Background: a flail rotor is a steel tube with a bolted shaft stub at each end. This piece closes the tube and carries the stub.
- Tube: 144 inside diameter; the piece is welded in, with its outer face 29 inside the tube's end.
- Stub: 60 mm pilot, 10 long; flat flange 140 in diameter and 18 thick; six M12 × 40 bolts on a 108 circle.
- Both ends must line up over 2 m. They are held on one mandrel through their pilots while they are welded.
- 2,500 rpm, 195 Nm peak. If a hammer breaks off, about 18 kN of rotating load.
- No machining of the rotor after welding, except drilling and tapping.
- 50 a year.

Alignment has to come from the mandrel and not from the tube, which is never quite straight. So the disc is turned to 143.7, and the 0.3 of play lets it tilt until it stands square to the mandrel. That size is for a true 144: a tube's bore strays by more than 0.3, and the welds of the hammers' lugs draw it in. So measure the bore once the lugs are on, and turn each disc 0.3 under its narrowest width. The 60 mm bore and the flat seat are finished before welding, since they can't be machined later.

It is 25 thick. The bolts pass the 18 mm flange and have 22 left for the thread, nearly twice their diameter, and the holes go right through, so taps clear their chips. The threads are cut after welding, from a jig in the pilot, so that heat can't distort them.

A 4 mm chamfer round the disc makes the groove for the weld. The groove starts at a diameter of 135.7, so the stub's flange reaches 2 mm over it. If it began level with the seat, a bead that stands proud would hold the flange off, and can't be turned away afterwards. So a step sets the groove 3 mm below the seat. There a bead can stand 2 mm proud and still end 1 mm below the seat, which is its limit all round. The model below shows the disc for a true 144. S355 welds to the tube without preheating. The peak torque is only 3.6 kN at the bolt circle, shared by six bolts.

The part in build123d (millimetres):

```python
"""Rotor end. Both are welded in last, after the lugs and the straightening, clamped by their faces on one mandrel through both pilots.

The tube centres them, and their play lets each tilt until it stands square to the mandrel. The threads are cut afterwards; z = 0 is the stub's seat."""

import math
from build123d import *

ROTOR_D = 160
ROTOR_WALL = 8
STUB_PCD = 108
SEAM = 0.3  # play of the disc in the tube, on the diameter; each disc is turned to its own tube's measured bore, and drawn for a true 144
DOWN = (0, 0, -1)
BACK = (0, 1, 0)
LEFT = (1, 0, 0)
ON_FLOOR = (Align.CENTER, Align.CENTER, Align.MIN)


def sin(a):
    return math.sin(math.radians(a))


def cos(a):
    return math.cos(math.radians(a))


def tan(a):
    return math.tan(math.radians(a))


def polar(r, angle, about=(0, 0)):
    return about[0] + r * cos(angle), about[1] + r * sin(angle)


def bolt_circle(d, count, about=(0, 0), start=0):
    return [polar(d / 2, start + k * 360 / count, about) for k in range(count)]


def rounded(points, radius=0, closed=True):
    """A wire through the points; a point's third number, or else radius, rounds that corner."""
    corners = []
    for k, p in enumerate(points):
        here, r = Vector(p[:2]), p[2] if len(p) > 2 else radius
        if not r or not closed and k in (0, len(points) - 1):
            corners.append([here])
            continue
        a, b = ((Vector(q[:2]) - here).normalized() for q in (points[k - 1], points[(k + 1) % len(points)]))
        half = a.get_angle(b) / 2
        corners.append([here + a * (r / tan(half)), here + (a + b).normalized() * (r / sin(half) - r), here + b * (r / tan(half))])
    edges = []
    for k, corner in enumerate(corners):
        if len(corner) == 3:
            edges.append(Edge.make_three_point_arc(*corner))
        if closed or k < len(corners) - 1:
            edges.append(Edge.make_line(corner[-1], corners[(k + 1) % len(corners)][0]))
    return Wire(edges)


def outline(points, radius=0):
    face = Face(rounded(points, radius))
    return face if face.normal_at().Z > 0 else Face(rounded(points[::-1], radius))


def spin(profile, axis=Axis.Z, mode=Mode.ADD):
    """Revolves (radius, length) points about Z, or about X or Y."""
    plane = Plane.XZ if axis == Axis.Z else Plane.YX if axis == Axis.X else Plane.XY
    revolve(plane * outline(profile), axis, mode=mode)


def rod(start, way, d, length, mode=Mode.ADD):
    with Locations(facing(start, way)):
        Cylinder(d / 2, length, align=ON_FLOOR, mode=mode)


def bore(start, way, d, length):
    rod(start, way, d, length, Mode.SUBTRACT)


def facing(at, way):
    """The place at which a piece's z points that way; its x lies along y if the way is along x."""
    return Plane(at, x_dir=BACK if abs(way[0]) > 0.9 else LEFT, z_dir=way).location


ROTOR_END_T, STUB_PILOT = 25, 60
WELD_DROP = 3  # from the seat down to the weld's groove; the bead must end 1 below the seat, clear of the stub's flange

r, pilot = (ROTOR_D - 2 * ROTOR_WALL - SEAM) / 2, STUB_PILOT / 2
with BuildPart() as end:
    spin([(pilot, 2 - ROTOR_END_T), (pilot + 2, -ROTOR_END_T), (r - 1, -ROTOR_END_T), (r, 1 - ROTOR_END_T), (r, -4 - WELD_DROP), (r - 4, -WELD_DROP), (r - 4, 0), (pilot + 0.5, 0), (pilot, -0.5)])
    for u, v in bolt_circle(STUB_PCD, 6):
        bore((u, v, 0), DOWN, 12, ROTOR_END_T)

result = end.part
```
